Each stator slot of our pump motor needs a closure that keeps the wires in the slot and off the steel at its mouth. There are 24 slots to a motor and 3,000 motors a year, so 72,000 pieces.

Radii are from the motor's axis. The stator bore is at 30 mm and the rotor's surface at 29.7 mm. The slot's mouth is 2.2 mm wide and runs from 30 to 31 mm, where the slot opens out to 4.6 mm. A liner 0.25 mm thick covers flanks and bottom but not the mouth. Inside the liner the slot is 4.65 mm wide at 33 mm, and each flank spreads outward by 7.5°.

The core is 75 mm long. The wires run straight for another 4 mm at each end before they turn. Supply is up to 460 V. The winding gets warm and is soaked in varnish, which may hold the piece. Copper needs all the slot room it can get.

Copper needs the room, so the wedge is only a 0.25 mm polyester film, die cut and formed hot to a U. The film insulates by itself, and a thicker solid strip would take space from the wires.

The round crown, 2.3 mm in outside radius, lies against the edges of the mouth. It dips about 0.3 mm into the mouth and stays 1.0 mm clear of the rotor.

The two legs spread with the flanks and run out to radius 36 mm, between liner and wires. They lap the liner by 3 mm beyond the crown's centre; if the films only met edge to edge, a wire could touch steel through the joint.

The wedge is 75 + 2 × 4 = 83 mm long, which keeps the wires off the core's end edges until they turn. Winding and varnish hold it in place.

CAD program (FreeCAD, mm):

```python
"""Slot wedge."""

import math
import FreeCAD as App
import Part
from FreeCAD import Vector

CORE_L = 75
SLOTS = 24
SLOT_X = 41
SLOT_R = 3.6
FILM_T, WEDGE_X, WEDGE_LAP, CUFF = 0.25, 33.05, 3, 4  # the wedge is a U that laps inside the liner; both stand out of the core by the cuff


def tan(angle):
    return math.tan(math.radians(angle))


def polar(radius, angle):
    return radius * math.cos(math.radians(angle)), radius * math.sin(math.radians(angle))


def wedge_radius(inset):
    return SLOT_R - inset - polar(SLOT_X - WEDGE_X, 180 / SLOTS)[1]


def wedge_points(inset):
    """One side of the U: along a flank, round the crown and back along the other flank."""
    half, r = 180 / SLOTS, wedge_radius(inset)
    x, y = polar(r, 90 + half)
    wide = y + (WEDGE_LAP - x) * tan(half)
    return [
        Vector(WEDGE_X + WEDGE_LAP, wide, 0),
        Vector(WEDGE_X + x, y, 0),
        Vector(WEDGE_X - r, 0, 0),
        Vector(WEDGE_X + x, -y, 0),
        Vector(WEDGE_X + WEDGE_LAP, -wide, 0),
    ]


outer = wedge_points(FILM_T)
inner = wedge_points(2 * FILM_T)
profile = Part.Wire([
    Part.LineSegment(outer[0], outer[1]).toShape(),
    Part.Arc(outer[1], outer[2], outer[3]).toShape(),
    Part.LineSegment(outer[3], outer[4]).toShape(),
    Part.LineSegment(outer[4], inner[4]).toShape(),
    Part.LineSegment(inner[4], inner[3]).toShape(),
    Part.Arc(inner[3], inner[2], inner[1]).toShape(),
    Part.LineSegment(inner[1], inner[0]).toShape(),
    Part.LineSegment(inner[0], outer[0]).toShape(),
])
wedge = Part.Face(profile).extrude(Vector(0, 0, CORE_L + 2 * CUFF))

result = wedge
Part.show(result)
```
